A drone's camera hangs on four rubber balls, and this is the fixed part above them. From its own centre, the balls sit at (±28.5, ±21.5) mm; each is 13.5 mm across with a neck for a 7 mm hole in a panel 1.5 mm thick. Two metal hangers from the drone's belly lie on top along x ±28.5, and each takes one M3 screw from above at y 0; nothing can hold a loose nut once the balls are in. A 3 mm cable drops through the middle to the camera. Camera and gimbal weigh about 0.18 kg, and a hard landing may reach 10 g. Salt spray; 2,000 a year.

The balls fix the thickness at 1.5 mm, so this is a sheet part. I cut it by laser from 5052-H32, which stands salt well once anodised and needs no tooling.

Four rounded ears surround the ball holes, with 2.7 mm of metal between hole and edge. The hanger screws go into self-clinching nuts pressed into 4.25 mm holes, +0.08/−0, so no one has to hold a nut above the camera. Holes of 4.2 mm would be 0.05 mm too small: the shank of an M3 clinch nut may measure 4.22 mm.

In a 10 g landing each ball pulls with 4.4 N, 21.5 mm from its hanger screw. Across the 13.5 mm of metal left beside the nut that gives 95 N mm / 5.1 mm³ = 19 MPa, about a tenth of yield. So the middle can go: a window of 34 × 20 mm passes the cable and saves weight.

The part in build123d (millimetres):

```python
"""Damper plate."""

from build123d import *

DAMPER_X = 28.5
DAMPER_Y = 21.5
DAMPER_NECK = 7
EAR_R = 6.2
THIN = 1.5
SIDES = (1, -1)
DAMPERS = [(a * DAMPER_X, b * DAMPER_Y) for a in SIDES for b in SIDES]


def outline(points, radius=0, on=Plane.XY):
    """A polygon with rounded corners; a third number in a point is that corner's own radius."""
    face = Face(Wire.make_polygon([p[:2] for p in points]))
    for p in points:
        if r := p[2] if len(p) > 2 else radius:
            face = face.fillet_2d(r, [face.vertices().sort_by_distance((*p[:2], 0))[0]])
    return on * (face if face.normal_at().Z > 0 else -face)


CLINCH_HOLE = 4.25  # +0.08/-0, for a self-clinching nut M3


def eared_plan(half_y):
    """A cross bar with an arm to each of the four dampers."""
    x, y, r = DAMPER_X + EAR_R, DAMPER_Y + EAR_R, EAR_R - 0.1
    quarter = [(x - 2 * EAR_R, half_y, 3.2), (x - 2 * EAR_R, y, r), (x, y, r)]
    half = [(-a, b, c) for a, b, c in reversed(quarter)] + quarter
    return outline(half + [(-a, -b, c) for a, b, c in half])


with BuildPart() as plate:
    with BuildSketch():
        add(eared_plan(17))
        with Locations(*DAMPERS):
            Circle(DAMPER_NECK / 2, mode=Mode.SUBTRACT)
        with GridLocations(2 * DAMPER_X, 0, 2, 1):
            Circle(CLINCH_HOLE / 2, mode=Mode.SUBTRACT)
        RectangleRounded(34, 20, 5, mode=Mode.SUBTRACT)
    extrude(amount=THIN)

result = plate.part
```
